To set a robot's shoulder back to zero after a motor change, the fitter lines up two marks by eye. One is a V-groove across the fixed shoulder housing, 111 mm above the shoulder axis and 14 mm ahead of it. This part is the other mark, and it moves with the arm.

It goes on the flat end of a post on the arm. Measured from the shoulder axis with the arm upright, that face runs from 115 mm up to 151 mm. It is about 33 mm wide at the bottom and 43 mm at the top, and spans x = −4 to 29 mm at the bottom. The post's two sides strike soft stops, so nothing may stick out past them.

The mark should read to about 0.1° and stay legible for years in a dusty hall, through repainting of the arm. 300 a year.

At about 113 mm from the axis, 0.1° is 0.2 mm, so the mark is a line 0.2 mm wide and 0.3 mm deep. It runs down the plate's middle and stops 0.9 mm short of the lower edge, close above the housing's groove.

The plate follows the post's taper: 24 mm wide at the bottom, 34 mm at the top and 34 mm high. That keeps it inside both striking faces. Two M3 screws hold it near the wide end, clear of the line.

I cut it from 1.5 mm stainless 304. It needs no paint that could fill the line, and it can be unscrewed when the arm is repainted. The laser engraves the line and cuts outline and holes in the same clamping, so the line is true to the screw holes. Tumbling takes off the burr.

The holes alone don't place the line well enough. M3 screws have 0.2 mm of play all round in the 3.4 mm holes, and the line's lower end is 26 mm below them, so it can shift 0.6 mm either way, or 0.3°. At first fitting and after each repaint, the arm is therefore driven to its calibrated zero, the line is set over the groove, and only then are the screws tightened.

The model, in OpenSCAD:

```openscad
/*
Post plate.

The origin lies 133 mm above the shoulder axis and 14 mm ahead of it, on the post's end face.
x points ahead, y down and z out of the face, so the wide top end is at y = -16.
*/

$fn = 96;

eps = 0.01;

CLEARANCE = 3.4;  // M3 screw holes

MARK_T = 1.5;
TICK = [0.2, 0.3];  // width and depth of the engraved line
POST_PLATE_SPOTS = [[-9, -9], [9, -9]];
POST_PLATE_OUTLINE = [[-17, -16], [17, -16], [12, 18], [-12, 18]];
POST_PLATE_R = 3;

// the two ends of the engraved line
a = [0, 4];
b = [0, 17];

module outline(corners, r) {
    offset(r = r) offset(delta = -r) polygon(corners);
}

// A flat piece from z = 0 up, less its screw holes.
module plate(corners, r, thickness, spots) {
    linear_extrude(thickness)
        difference() {
            outline(corners, r);
            for (spot = spots)
                translate(spot) circle(d = CLEARANCE);
        }
}

module engraved_line(a, b) {
    translate([a[0] - TICK[0] / 2, a[1] - TICK[0] / 2, MARK_T - TICK[1]])
        cube([b[0] - a[0] + TICK[0], b[1] - a[1] + TICK[0], TICK[1] + eps]);
}

difference() {
    plate(POST_PLATE_OUTLINE, POST_PLATE_R, MARK_T, POST_PLATE_SPOTS);
    engraved_line(a, b);
}
```
